- The upper cover of a delivery robot's head. Datum: floor and robot centre.
- Lower cover: meets it at 1,110 mm height.
- Rails: inner faces 213 mm left and right, with an opening 120 mm wide where cables and a chassis sheet cross.
- Screen: glass 178 × 108 mm, centred 24 mm ahead and 1,223 mm high, 20° from level, flush.
- Ceiling camera: lens tip 66 mm back, 1,250.5 mm high, under a bonded window 50 mm across.
- Face: a bonded window in front, with lit eyes 72 × 44 mm, 70 mm each side, 1,146 mm high. Their boards stand behind.
- Emergency stop: 22.3 mm hole, head 40 mm across, 28 mm high. It must be struck mainly downward, with up to 150 N, and not be caught by passers-by.
- Fixing points: chassis holes at ±150, 72 ahead and 80 back, 1,112.5 mm high.
- 2,000 a year; wiped daily.

So many openings at different angles call for a moulding, and I want it to leave a plain two-part tool. It is 3 mm ABS, drawn straight up, then painted.

The top slopes 20° with the screen and rises to a rounded crest at 1,256 mm, just enough for the camera and its window. Behind the crest, on one side, a niche 86 mm wide holds the stop button on a ledge tilted 20° to the rear. The button stays below the crest, where a sleeve won't catch it, yet a palm comes down on it freely.

Two details avoid slides in the tool. The button's hole is drawn vertically through the sloping ledge, so it is slightly long. The opening behind the face runs out through the lower edge.

A low neck each side, 118 mm wide, bridges the gap to the rails over the cables. Four bosses take M4 heat-set inserts, from which pillars reach down to the chassis. No screw shows from above.

The model, in build123d:

```python
"""Head shell."""

import math
from functools import cache
from build123d import *

WIDTH, LENGTH, HEIGHT = 519, 531, 1256
WALL = 3  # ABS covers
DRAFT = 1
SIDES = (-1, 1)
HEAD_SEAM = 1110
HEAD_X = 208
HEAD_FRONT = -124
HEAD_BROW = 1187
HEAD_REAR = 140
HEAD_SLOPE, HEAD_DRAFT, HEAD_LEAN, HEAD_EDGE = 20, 2, 5, 45
NECK_W, NECK_TOP, NECK_X = 118, 1136, 216
EYE_X, EYE_Z, EYE_W, EYE_H = 70, 1146, 72, 44
SCREEN_Y = -24
SCREEN_W = 178
SCREEN_H = 108
SKY_Y = 66
SKY_D = 50
STOP_AT = (-105, 118, 1222)
STOP_HOLE = 22.3
STOP_TILT, NICHE_W, NICHE_Y = 20, 86, 89  # it is struck downward, on a ledge behind the crest: 190 N don't rock the empty robot
HEAD_POSTS = [(s * x, y, length) for s in SIDES for x, y, length in ((150, -72, 80), (150, 80, 130))]
CROSS_T = 2.5
CROSS_TOP = HEAD_SEAM + CROSS_T


def tan(degrees):
    return math.tan(math.radians(degrees))


UP = (0, 0, 1)
DOWN = (0, 0, -1)
OUT = (1, 0, 0)


def peg(at, way, d, length, draft=0.0):
    """A round boss or hole, d across where it starts; it narrows by the draft."""
    plane = Plane(at, z_dir=way)
    return Solid.make_cone(d / 2, d / 2 - length * tan(draft), length, plane) if draft else Solid.make_cylinder(d / 2, length, plane)


def pad(plane, w, h, r, length, draft=0.0):
    """A rounded rectangle raised from a plane; it narrows by the draft."""
    with BuildPart() as body:
        with BuildSketch(plane):
            RectangleRounded(w, h, r) if r else Rectangle(w, h)
        extrude(amount=length, taper=draft)
    return body.part


def level(x, y, z, way=UP):
    return Plane((x, y, z), x_dir=OUT, z_dir=way)


SCREEN = Plane((0, SCREEN_Y, HEAD_BROW + (SCREEN_Y - HEAD_FRONT) * tan(HEAD_SLOPE)), x_dir=OUT, z_dir=(0, -tan(HEAD_SLOPE), 1))
FACE = Plane((0, HEAD_FRONT - (HEAD_BROW - EYE_Z) * tan(HEAD_DRAFT), EYE_Z), x_dir=OUT, z_dir=(0, -1, tan(HEAD_DRAFT)))
STOP = Plane(STOP_AT, x_dir=OUT, z_dir=(0, tan(STOP_TILT), 1))


@cache
def head_body(inset=0.0):
    """A wedge that rises to a crest at the back, with well rounded shoulders."""
    bottom, top, nose = HEAD_SEAM - inset, HEIGHT - inset, HEAD_FRONT - 40
    brow = HEAD_BROW - inset / SCREEN.z_dir.Z
    heel, nape = [(HEAD_REAR - inset - (z - HEAD_SEAM) * tan(HEAD_DRAFT), z) for z in (bottom, top)]
    with BuildPart() as body:
        with BuildSketch(Plane.YZ) as side:
            crest = (HEAD_FRONT + (top - brow) / tan(HEAD_SLOPE), top)
            Polygon((nose, bottom), heel, nape, crest, (nose, brow - 40 * tan(HEAD_SLOPE)), align=None)
            fillet(side.vertices().sort_by_distance(crest)[0], 100 - inset)
            fillet(side.vertices().sort_by_distance(nape)[0], HEAD_EDGE + 6 - inset)
        extrude(amount=WIDTH / 2, both=True)
        with BuildSketch(Plane.XZ):
            with Locations((0, bottom)):
                Trapezoid(2 * (HEAD_X - inset), 200, 90 - HEAD_LEAN, align=(Align.CENTER, Align.MIN))
        extrude(amount=LENGTH / 2, both=True, mode=Mode.INTERSECT)
        fillet([e for e in body.edges() if abs(e.center().X) > 100 and e.center().Z > bottom + 1 and e.center().Y > nose + 1], HEAD_EDGE - inset)
        split(bisect_by=FACE.offset(-inset), keep=Keep.BOTTOM)
    return body.part


def neck_body(inset=0.0):
    """Bridges the gaps to the rails, over the crossmember and the cables."""
    with BuildPart() as neck:
        with BuildSketch(Plane.YZ) as section:
            with Locations((0, HEAD_SEAM - inset)):
                Trapezoid(NECK_W - 2 * inset, NECK_TOP - HEAD_SEAM, 90 - HEAD_DRAFT, align=(Align.CENTER, Align.MIN))
            fillet(section.vertices().group_by(Axis.Y)[-1], 8 - inset)
        extrude(amount=NECK_X + 10, both=True)
        add(pad(level(0, 0, HEAD_SEAM - inset), 2 * (NECK_X + inset), 2 * NECK_W, 0, 40, DRAFT), mode=Mode.INTERSECT)
    return neck.part


def eye_doorway():
    with BuildPart() as doorway:
        with BuildSketch(Plane.XZ.offset(-HEAD_FRONT)) as outline:
            with Locations((0, HEAD_SEAM - 5)):
                Trapezoid(2 * EYE_X + EYE_W + 36, EYE_Z + EYE_H / 2 + 12 - HEAD_SEAM, 85, align=(Align.CENTER, Align.MIN))
            fillet(outline.vertices().group_by(Axis.Y)[-1], 8)
        extrude(amount=8, both=True)
    return doorway.part


def stop_niche(grow=0.0):
    """Open upward and to the rear; its sloping floor carries the stop button."""
    with BuildPart() as niche:
        add(pad(level(STOP_AT[0], NICHE_Y + NICHE_W / 2, HEIGHT + 1, DOWN), NICHE_W + 2 * grow, NICHE_W + 2 * grow, 24 + grow, 70, HEAD_DRAFT))
        split(bisect_by=STOP.offset(-grow))
        fillet(niche.faces().sort_by(Axis.Z)[0].edges(), 2 + grow)
    return niche.part


def stop_hole():
    """The button's hole, drawn straight down through the sloping floor."""
    with BuildPart() as hole:
        with BuildSketch(STOP.offset(-WALL / 2)):
            SlotCenterToCenter(WALL * tan(STOP_TILT), STOP_HOLE, rotation=90)
        extrude(amount=WALL, dir=UP, both=True)
    return hole.part


with BuildPart() as shell:
    add(head_body() - stop_niche())
    add(neck_body())
    add(head_body(WALL) - stop_niche(WALL), mode=Mode.SUBTRACT)
    add(neck_body(WALL), mode=Mode.SUBTRACT)
    add(eye_doorway(), mode=Mode.SUBTRACT)
    for x, y, length in HEAD_POSTS:  # bosses for M4 heat-set inserts
        foot = (x, y, CROSS_TOP + length)
        add(peg(foot, UP, 10, 20, -DRAFT) & head_body(WALL / 2))
        add(peg(foot, UP, 5, 9.5), mode=Mode.SUBTRACT)
    with BuildSketch(SCREEN.offset(-WALL / 2)):
        RectangleRounded(SCREEN_W + 1, SCREEN_H + 2.2, 6.5)
    extrude(amount=8, dir=UP, both=True, mode=Mode.SUBTRACT)
    add(peg((0, SKY_Y, HEIGHT - 20), UP, SKY_D + 1, 25, DRAFT), mode=Mode.SUBTRACT)
    add(stop_hole(), mode=Mode.SUBTRACT)

result = shell.part
```
